- Covers the touch key in the middle of a robot vacuum's light ring. The finger touches it; nothing moves.
- Datum: the top face of the circuit board below, on the ring's axis.
- The sensing spring, 8 mm in diameter, stands on the axis and must be held pressed to a length of 7.6 mm.
- The light ring has a bore of 57.0 mm. Its lower face is at 3.4 mm and its top at 9.8 mm. It cannot rise, and must keep the cap from lifting out.
- LEDs stand on the board at a radius of 31.7 mm; stay within 30 mm. Their light must not show in the middle.
- The top should be nearly flush with the ring and easy to find by touch.
- Indoor use, wiped with a damp cloth.
- 150,000 a year.

The cap has to hold a spring at a set length, block light and be trapped without fasteners. I mould it in black polycarbonate, which stands knocks from above.

It is an inverted cup, 56.7 mm across, with 0.15 mm of room to the ring on each side. Its 1.6 mm skirt stands on the board and shuts the LEDs out. The underside lies at 7.6 mm, which sets the spring's length. The top is a shallow dome, 10.1 mm high at the middle and 9.6 at the edge, so a finger finds it while the edge stays just below the ring. That leaves 2.5 mm of plastic over the spring.

A flange 1.6 mm thick, out to a radius of 29.85 mm, lies under the ring's lower face and traps the cap. It is hidden, so the mould parts and is gated there. Inside corners have 0.8 mm fillets, except on the flange's top, where the ring bears.

CAD program (FreeCAD, mm):

```python
"""Centre cap. z runs up from the floor under the robot; the brief's datum, the top face of the board, lies at z = 64.2."""

import math

import FreeCAD as App
import Part
from FreeCAD import Vector

FILLET = 0.8  # in the inside corners of thin walls, and at the feet of ribs and posts
THIN = 1.6
HEIGHT = 74
DECK_Z = 69.2
RING_R0 = 28.5
SMALL_BOARD_T = 1.2
BOARD_Z = 60
BOARD_T = 1.6
TOUCH_Z = 63


def is_circle(edge, radius, z):
    """Whether an edge of the turned part is the circle that starts and ends at (radius, z) of the profile."""
    return all(v.Point.distanceToPoint(Vector(radius, 0, z)) < 0.01 for v in edge.Vertexes)


TOUCH_SPRING_L = DECK_Z - BOARD_Z - BOARD_T

foot, seat, r = TOUCH_Z + SMALL_BOARD_T, DECK_Z - THIN, RING_R0 - 0.15
under = foot + TOUCH_SPRING_L

section = [
    (0, HEIGHT + 0.3),
    (0, under),
    (r - 1.7, under),
    (r - 1.6, foot),
    (r, foot),
    (r, seat - THIN),
    (r + 1.5, seat - THIN),
    (r + 1.5, seat),
    (r, seat),
    (r - 0.06, HEIGHT - 0.2),
]
points = [Vector(x, 0, z) for x, z in section]

# The domed top is level at the axis
top, rim = points[0], points[-1]
drop = top.z - rim.z
dome_r = (rim.x**2 + drop**2) / (2 * drop)
middle = Vector(rim.x / 2, 0, top.z - dome_r + math.sqrt(dome_r**2 - (rim.x / 2) ** 2))

edges = [Part.LineSegment(a, b).toShape() for a, b in zip(points, points[1:])]
edges.append(Part.Arc(rim, middle, top).toShape())
cap = Part.Face(Part.Wire(edges)).revolve(Vector(0, 0, 0), Vector(0, 0, 1), 360)

corners = [e for e in cap.Edges if is_circle(e, r - 1.7, under) or is_circle(e, r, seat - THIN)]
cap = cap.makeFillet(FILLET, corners)  # the light ring bears on the flange's top

result = cap
Part.show(result)
```
